A hand orthosis has a swivelling thumb arm that must lock in any of several notches. This pin is the lock, worked by finger and thumb.

Heights count from the top of the bar that carries it.
- Bar: aluminium, 3 mm thick, with a reamed 5.0 mm hole. There is 3 mm of free room under it.
- Arm hub: 2 mm thick, from 3.0 to 5.0 mm up. Its rim, 17 mm in radius, passes through the pin's axis. Its height may vary by 0.3 mm.
- Notches: round, 4.2 mm across, centred on the rim.
- Spacer under the hub: 3 mm thick, with an 8.2 mm opening round the axis.
- Load: 14 N along the rim.
- The pin locks or frees the arm, shows its state, stays as set and can't fall out.
- Sweat and daily wear. 3,000 a year.

The pin stays in its hole and half a turn works it, so the neck is a 4 mm round cut flat 0.25 mm past its axis. One way round it fills the notch; the other way the flat clears the rim.

An 8 mm collar, 2.6 mm high, sits in the spacer's opening under the hub, so the pin can't lift out. The neck is 2.8 mm high and leaves 0.4 mm above and below the hub, more than its height varies. The load bends the neck by only 14 N × 1.4 mm.

The journal is 4.9 mm and ends 1 mm below the bar. A groove in it takes a 3.2 × 1 O-ring, squeezed 15%, whose friction keeps the setting. The 8 mm head is knurled, and a flat on the same side as the neck's shows which side is open.

I turn it from 6061 bar, mill the two flats and hard anodise it, because bare aluminium would gall in an aluminium hole.

The model, in CadQuery:

```python
"""Index pin. Its half-round neck fills a notch of the hub; half a turn brings the flat to the rim and frees the arm. Its collar lies under the hub, so it can't come out."""

import cadquery as cq

BASE_T = 3
PLATE_T = 2
ARM_UP = 3
INDEX_D, INDEX_STEM_D, INDEX_HEAD_H, INDEX_TOP, INDEX_EDGE_R = 8, 6, 2.4, 9.4, 1
INDEX_PLAY = 0.4  # under and over the hub, whose height follows the sheets of spacer and arm
INDEX_NECK_D, INDEX_NECK_FROM, INDEX_NECK_H = 4, ARM_UP - INDEX_PLAY, PLATE_T + 2 * INDEX_PLAY
INDEX_FLAT, INDEX_MARK = 0.25, -3.2  # the flats of neck and head, from the axis toward the side that locks
INDEX_JOURNAL_D = 4.9
INDEX_JOURNAL_L = BASE_T + 1
O_GROOVE_D = 3.3
O_GROOVE_W = 1.2
O_GROOVE_AT = -1.7

neck_to, head_from = INDEX_NECK_FROM + INDEX_NECK_H, INDEX_TOP - INDEX_HEAD_H
pin = (
    cq.Workplane("XZ")
    .polyline([
        (0, -INDEX_JOURNAL_L),
        (INDEX_JOURNAL_D / 2, -INDEX_JOURNAL_L),
        (INDEX_JOURNAL_D / 2, O_GROOVE_AT - O_GROOVE_W / 2),
        (O_GROOVE_D / 2, O_GROOVE_AT - O_GROOVE_W / 2),
        (O_GROOVE_D / 2, O_GROOVE_AT + O_GROOVE_W / 2),
        (INDEX_JOURNAL_D / 2, O_GROOVE_AT + O_GROOVE_W / 2),
        (INDEX_JOURNAL_D / 2, 0),
        (INDEX_D / 2, 0),
        (INDEX_D / 2, INDEX_NECK_FROM),
        (INDEX_NECK_D / 2, INDEX_NECK_FROM),
        (INDEX_NECK_D / 2, neck_to),
        (INDEX_STEM_D / 2, neck_to),
        (INDEX_STEM_D / 2, head_from),
        (INDEX_D / 2, head_from),
        (INDEX_D / 2, INDEX_TOP),
        (0, INDEX_TOP),
    ])
    .close()
    .revolve(360, (0, 0), (0, 1))
    .faces("<Z").edges().chamfer(0.4)
    .faces(">Z").edges().fillet(INDEX_EDGE_R)  # the head is knurled
)
for x, z in ((INDEX_FLAT, INDEX_NECK_FROM), (INDEX_MARK, head_from)):
    pin = pin.cut(
        cq.Workplane("XY")
        .box(INDEX_D, INDEX_D, INDEX_NECK_H, centered=(False, True, False))
        .translate((x - INDEX_D, 0, z))
    )

result = pin
```
